The upright body of a serving robot is closed by two half covers that meet in the plane over the axle. This is the rear one. Heights are from the floor.

- At the seam it meets the front half, whose half width is 123 mm at height 288, 138 at 367, 144 at 446, 142 at 525 and 133 at 604. Both halves have the same outline.
- Base covers below rise to 218 at the tail and 232 beside the seam. The shoulder begins at 659.5.
- A grey strip, 17.6 x 283.6 mm, lies flush across each side's seam, centred at 484.
- Behind the cover, from 445 to 625, a tub 112 mm wide holds a stop button on a 60 mm disc, a key switch and a charging socket. All must be in reach.
- Four screws with 7.6 mm heads lie inside at 404 and 625, 72 mm to each side, and are turned from behind. They hold a nylon frame that is bonded into the cover, and sit at the bottom of its four hollow arms, whose bore is 10 mm.
- The caretaker draws the cover off to change the battery.
- Stay within 198 mm of the axle plane. Five a year.

With both halves alike in outline, one forming tool can make ten covers a year. I vacuum-form ABS with a 2.7 mm wall and cut the openings on a router. The sides lean in by 2.5 degrees from the seam, so the half comes straight off its tool.

The cover runs from 231 to 658 mm and reaches 189 mm back. Near the seam a plain lower edge at 231 would touch the base, which rises to 232 there. So the edge arches up by 24 mm at each side.

The window is 90 x 180 mm with 25 mm corners. It leaves 15 mm to each side of the yellow disc, and its edges are also the grip for drawing the cover off, so no handle is added. Four 10 mm holes let a driver and the screw heads through. Half of each strip's slot is cut into the seam edge, with 0.2 mm of play all round, and the halves stand 0.4 mm apart.

The part in CadQuery (millimetres):

```python
"""Rear shell. Fingers hook behind the window's edges to draw it off, and a driver reaches its screws through the four holes."""

import math
import cadquery as cq

SEAM = 0.4
BODY_ROWS = [(209, 149, 99), (288, 174, 123), (367, 186, 138), (446, 189, 144), (525, 185, 142), (604, 175, 133), (683, 160, 117)]
BODY_FULL, BODY_WALL = 3.4, 2.7
BODY_DRAFT = 2.5  # lets the half shells off their forming tool
BODY_LOW = 231
BODY_TOP = 658
ARCH_RISE, ARCH_R = 24, 205
STRIP_Z, STRIP_L, STRIP_W = 484, 284, 18  # alike on the left side
ARM_BORE = 10
CONTROL_Z, CONTROL_WINDOW, CONTROL_R = 535, (90, 180), 25  # the window in the back
POST_Y = 72
POST_TOP = 649
BOARD_DECK_Z = 380
POST_LUG_ROW = 24


def bulge(angle, fullness):
    """A point of an oval of size one: 2 is a circle, fuller ones are squarer."""
    c, s = math.cos(angle), math.sin(angle)
    r = (abs(c) ** fullness + abs(s) ** fullness) ** (-1 / fullness)
    return r * c, r * s


def body_arch(z, a, b, wall=0, way=1):
    """The front or rear half of the body's plan, so far inside; its sides lean in from the seam by the forming draft."""
    lean, points = math.tan(math.radians(BODY_DRAFT)) * a, []
    for u, v in (bulge((k - 8) * math.pi / 16, BODY_FULL) for k in range(17)):
        out = cq.Vector(abs(u) ** (BODY_FULL - 1) / a, math.copysign(abs(v) ** (BODY_FULL - 1), v) / b, 0).normalized()
        points.append(cq.Vector(way * (a * u - wall * out.x), way * ((b - lean * u) * v - wall * out.y), z))
    return cq.Edge.makeSpline(points, parameters=list(range(17)))


def body_plan(z, a, b, wall=0):
    return cq.Wire.assembleEdges([body_arch(z, a, b, wall), body_arch(z, a, b, wall, -1)])


def inset(rows, wall):
    """The same rows one wall further in."""
    out = []
    for k, (z, a, b) in enumerate(rows):
        low, high = rows[max(k - 1, 0)], rows[min(k + 1, len(rows) - 1)]
        slope = math.atan2(high[1] - low[1], high[0] - low[0])
        out.append((z + wall * math.sin(slope), a - wall * math.cos(slope), b - wall * math.cos(slope)))
    return out


def body_rows(wall):
    return [(z, a, b, a - inner) for (_, a, b), (z, inner, _) in zip(BODY_ROWS, inset(BODY_ROWS, wall))]


def body_skin(wall=0):
    return cq.Workplane(obj=cq.Solid.makeLoft([body_plan(*row) for row in body_rows(wall)]))


ARCH_RUN = math.sqrt(ARCH_R ** 2 - (ARCH_R - ARCH_RISE / 2) ** 2)
POST_LUG_DECKS = ((BOARD_DECK_Z, 1), (POST_TOP, -1))  # height of a deck inside the robot, and the way from it to the screws
ARM_LEVELS = [z + way * POST_LUG_ROW for z, way in POST_LUG_DECKS]


def half_shell():
    side = (
        cq.Workplane("XZ")
        .moveTo(0, BODY_LOW + ARCH_RISE)
        .radiusArc((ARCH_RUN, BODY_LOW + ARCH_RISE / 2), ARCH_R)
        .radiusArc((2 * ARCH_RUN, BODY_LOW), -ARCH_R)
        .lineTo(250, BODY_LOW)
        .lineTo(250, BODY_TOP)
        .lineTo(0, BODY_TOP)
        .close()
        .extrude(200, both=True)
    )
    seam = cq.Workplane("XZ").rect(SEAM, 2000).extrude(200, both=True)  # the seam between front and rear
    strip = cq.Workplane("XZ").center(0, STRIP_Z).slot2D(STRIP_L, STRIP_W, 90).extrude(200, both=True)
    return body_skin().cut(body_skin(BODY_WALL)).intersect(side.cut(seam).cut(strip))


window = (
    cq.Workplane("YZ")
    .center(0, CONTROL_Z)
    .rect(*CONTROL_WINDOW)
    .extrude(200)
    .edges("|X")
    .fillet(CONTROL_R)
)
bores = (
    cq.Workplane("YZ")
    .pushPoints([(side * POST_Y, z) for z in ARM_LEVELS for side in (-1, 1)])
    .circle(ARM_BORE / 2)
    .extrude(200)
)

result = half_shell().cut(window).cut(bores)
```
